Ions cross a partition between two vacuum spaces. They need a conducting tube around their path that draws them over at up to -100 V.

Datum: the partition's middle plane on the beam's axis, x toward the source. The tube sits in an insulating bush with a bore of 10, which reaches from x = -5 to x = 9. On the source side the next electrode ends at x = 23, with screw heads around it from 7 mm off the axis. On the other side four rods begin at x = -15, leaving a free circle of 8.8 between them. Stay at least 1.5 mm from all of these.

The tube may pass at most 1.5 l/s of gas. The position along the beam must repeat without measuring. Nothing may give off gas. One lead is attached at the -x end. 300 a year.

Stainless 316 is clean in vacuum, takes a welded lead and keeps a conducting surface. The shape is round throughout, so the lens is turned and then passivated.

It reaches from x = -12 to x = 21: 3 mm short of the rods and 2 mm short of the source electrode. The bore is 7. Over 33 mm it passes about 12.1 x 0.7³ / (3.3 + 0.9) = 1.0 l/s.

The seat is 10.03 across, a light press in the bush, with a taper from 9 to start it. A collar of 12, from x = 9 to 14, stops against the bush's face and sets the position. Beyond the collar the outside drops to 10 and so stays 2 mm inside the screw heads.

The model, in CadQuery:

```python
"""Transfer lens. At up to -100 V it draws the slow ions out of the cell, and screens their way through the partition to the mass filter.
The origin is the partition's middle plane on the beam's axis; z here is the brief's x, toward the source."""

import cadquery as cq

PARTITION_X = -405
TRANSFER_D = 10
TRANSFER_X = (-417, -384)
TRANSFER_FLANGE = 9


def turned(profile):
    """Revolves a closed profile of (diameter, distance along the axis)."""
    return (
        cq.Workplane("XZ")
        .polyline([(d / 2, z) for d, z in profile])
        .close()
        .revolve(360, (0, 0, 0), (0, 1, 0))
    )


(far, near), tight = (x - PARTITION_X for x in TRANSFER_X), TRANSFER_D + 0.03
result = turned([(7, far), (9, far), (tight, far + 1), (tight, TRANSFER_FLANGE), (12, TRANSFER_FLANGE), (12, 14), (TRANSFER_D, 14), (TRANSFER_D, near), (7, near)])
```
